Electricians must find the six cable connections of a resistor bank at a glance, so each gets a red marker, 12,000 a year in all.

The marker is held under the head of an M6 bolt, 10 mm across flats, tightened to as much as 5 Nm. The bolt's axis is the datum. The connection's straight edge lies 10 mm from it, and the marker has to show beyond that edge.

It is used two ways round. On three connections the visible part points away from the plates, past the bolt head. On the other three it turns back alongside the edges of a clamped stack 12.4 mm high. There a 6.35 mm rod comes out across the same edge, its centreline 10 mm to one side of the bolt, which leaves 6.8 mm on that side.

The marker must not lie in the current's path or let the bolt work loose. A cable may catch the middle of the visible part with 40 N. The bank stands indoors and is cleaned monthly.

I make the tag from 1.52 mm galvanised sheet: an eye for the bolt, a neck bent through 90° and a round disc. A progressive die pierces, trims, bends and parts it. It is then painted red with the eye masked, because paint under a bolt at 5 Nm would settle and loosen it.

The eye is 12 mm across, enough for the whole bolt head, with a 6.6 mm hole. As it lies directly under the head, the current passes from plate to lug without crossing it.

The disc's inner face stands 11.5 mm from the bolt's axis, so it clears the connection's edge by 1.5 mm when it turns back beside the stack. Its diameter is 13 mm: half of that, 6.5 mm, just fits the 6.8 mm beside the rod. The disc is cut off straight at the bend, so only the neck is folded.

The neck is 8 mm wide. A cable that catches the disc's middle bends it with 40 × 7.8 / 3.1 = 101 MPa, which this soft steel bears.

CAD program (OpenSCAD, mm):

```openscad
// Marker tag. An eye under a bolt's head, out of the current's way, and a disc beside the plate's edge.

$fn = 96;

THIN = 1.52;
PAD = 40;
HOLE_PITCH = 20;
BOLT_HOLE = 6.6;
TAG_D = 13;
TAG_EYE_D = 12;
TAG_NECK = 8;
TAG_DROP = 7;
TAG_REACH = (PAD - HOLE_PITCH) / 2 + 1.5 * THIN;
eps = 0.01;

function arc(centre, r, from, to, steps = 24) =
    [for (i = [0 : steps])
        let (a = from + (to - from) * i / steps)
        centre + r * [cos(a), sin(a)]];

// Side view of the neck: flat under the bolt's head, then bent down
module neck_profile() {
    bend = [-TAG_REACH + 1.5 * THIN, -THIN];
    polygon(concat(
        [[0, 0], [0, THIN]],
        arc(bend, 2 * THIN, 90, 180),
        [[-TAG_REACH - THIN / 2, -TAG_DROP], [-TAG_REACH + THIN / 2, -TAG_DROP]],
        arc(bend, THIN, 180, 90)
    ));
}

module disc_profile() {
    difference() {
        translate([0, -TAG_DROP]) circle(d = TAG_D);
        square([TAG_D, 2 * THIN], center = true);
    }
}

module tag() {
    difference() {
        union() {
            rotate([90, 0, 90])
                linear_extrude(TAG_NECK, center = true) neck_profile();
            cylinder(d = TAG_EYE_D, h = THIN);
        }
        translate([0, 0, -eps]) cylinder(d = BOLT_HOLE, h = THIN + 2 * eps);
    }
    translate([0, -TAG_REACH, 0])
        rotate([90, 0, 0])
            linear_extrude(THIN, center = true) disc_profile();
}

tag();
```
